A lens tube must slide 1.3 mm for focusing without turning, and this part guides it. The tube is 33.44 mm across, with a wall 4.72 mm thick at this place and another lens part directly inside. Round it lies the barrel, with a lengthwise slot 4.5 mm wide between radii 16.75 and 18.97 mm, covered by a sleeve at radius 19 mm. The part goes in through the slot once tube and barrel are together. Thread friction tries to turn the tube with up to 0.13 N m in the cold, and play here shifts the focus through a 1.5 mm thread lead, of which a few micrometres matter. 8,000 a year.

A screw with a round, accurate head does the whole job: it drops through the slot, threads into the tube and needs no fixed angle. The head is 4.44 mm across, 0.06 mm less than the slot. That lets the tube turn 0.06/17.7 rad, or 0.2°, which the 1.5 mm lead turns into less than 1 µm of focus.

The head is 2 mm high, so it fills most of the slot's depth and stays clear of the sleeve: by 0.28 mm at the middle of its flat top, and by 0.17 mm at the rim, where the round sleeve comes closest. 0.13 N m at 17.7 mm is only 7 N on its side.

The M3 stem is 4.2 mm long and stops 0.5 mm short of the tube's inner wall, so it can't press on the part inside. A relief under the head lets it screw right down to the tube. The key is turned from free-cutting steel, harder than the aluminium slot, then tumbled smooth and blackened. A 1 mm slot takes a screwdriver.

CAD program (CadQuery, mm):

```python
"""Guide key."""

import cadquery as cq

EDGE = 0.2  # edge break
RUN = 0.06
M3 = 3
PITCH = {M3: 0.5}
KEY_D = 4.5
KEY_HEIGHT = 2
KEY_THREAD = 4.2
DRIVER_SLOT, SCREW_RELIEF = (1, 0.6), 1  # slot: width, depth; length of the thread relief


def screw(d, length, head_d, height):
    """A turned screw: its shoulder at z = 0, with a relief under it."""
    r, head_r = d / 2, head_d / 2
    relief_r = round(d - 1.4 * PITCH[d], 1) / 2
    lead = 0.3
    return (
        cq.Workplane("XZ")
        .polyline([
            (0, -length),
            (r - lead, -length),
            (r, -length + lead),
            (r, -SCREW_RELIEF - EDGE),
            (r - EDGE, -SCREW_RELIEF),
            (relief_r, -SCREW_RELIEF),
            (relief_r, 0),
            (head_r - EDGE, 0),
            (head_r, EDGE),
            (head_r, height - EDGE),
            (head_r - EDGE, height),
            (0, height),
        ])
        .close()
        .revolve(360, (0, 0), (0, 1))
    )


def cut_driver_slot(body, top, w, depth):
    return body.cut(cq.Workplane("XY", origin=(0, 0, top)).box(2 * KEY_D, w, 2 * depth))


key = screw(M3, KEY_THREAD, KEY_D - RUN, KEY_HEIGHT)
key = cut_driver_slot(key, KEY_HEIGHT, *DRIVER_SLOT)

result = key
```
